- A floor plate that stops a treadmill's pivot pedestal from tipping inward.
- Datum: y from the machine's middle plane, x from the pivot axis, z from the floor.
- The pedestal's upright wall stands on the floor with its inner face at y = 727. The plate is joined to that face and reaches toward the middle.
- A 10 mm upright web will stand on the plate along x = 0.
- An earth wire with an M6 ring lug comes out of the floor at x = -28, y = 719.
- Load: 4,050 N toward the middle, 378 mm above the floor, coming and going often.
- Concrete floor; M16 bonded anchors are used throughout. Moving parts pass 240 mm up.
- Indoors, mopped floor. 50 a year.

The push makes 4,050 x 0.378 = 1,531 N m, and the pedestal tips about whatever touches the floor furthest inward. I put that toe at y = 505. Two anchors at y = 680 then have a 175 mm lever, and even alone they take 1,531 / 0.175 / 2 = 4.4 kN each.

The plate is 12 mm S235, laser-cut, welded to the wall and painted. The anchors sit at x = ±58, so their washers and a socket clear the web. Spread over 100 mm of plate, 4.4 kN at 53 mm from the web gives about 97 MPa. Full width, 176 mm, is needed only round the anchors; from y = 650 the plate tapers to 44 mm at the toe. The 18 mm holes leave room for drilling errors. A notch 16 wide and 18 deep in the wall edge lets the earth wire and its lug through.

The part in FreeCAD (millimetres):

```python
"""Pedestal foot. z = 0 is the middle of the plate's thickness, 6 above the floor."""

import FreeCAD as App
import Part
from FreeCAD import Vector

SOLE_T = 12  # the plate's thickness
WALL_Y = (727, 735)
FOOT_X = 88
FOOT_TOE_Y = 505
FOOT_ANCHORS = [(-58, 680), (58, 680)]
WALL_EARTHS = {"supply": (-28, 110), "strap": (-205, 200)}

BOTTOM = -SOLE_T / 2


def outline(points):
    corners = [Vector(x, y, BOTTOM) for x, y in points]
    face = Part.Face(Part.makePolygon(corners + corners[:1]))
    return face.extrude(Vector(0, 0, SOLE_T))


def holes(diameter, points):
    return [Part.makeCylinder(diameter / 2, SOLE_T, Vector(x, y, BOTTOM)) for x, y in points]


def slot(x, y, length, width):
    """A slot along y, round at its low end and open past the plate's edge at y."""
    r = width / 2
    low = y - length / 2 + r
    high = y + length / 2
    left, right = Vector(x - r, low, BOTTOM), Vector(x + r, low, BOTTOM)
    arc = Part.Arc(left, Vector(x, low - r, BOTTOM), right).toShape()
    sides = Part.makePolygon([right, Vector(x + r, high, BOTTOM), Vector(x - r, high, BOTTOM), left])
    return Part.Face(Part.Wire([arc] + sides.Edges)).extrude(Vector(0, 0, SOLE_T))


half = [(22, FOOT_TOE_Y), (FOOT_X, FOOT_ANCHORS[0][1] - 30), (FOOT_X, WALL_Y[0])]
foot = outline(half + [(-x, y) for x, y in reversed(half)])
for hole in holes(18, FOOT_ANCHORS):
    foot = foot.cut(hole)
foot = foot.cut(slot(WALL_EARTHS["supply"][0], WALL_Y[0], 36, 16))  # way for the earth wire

result = foot
Part.show(result)
```
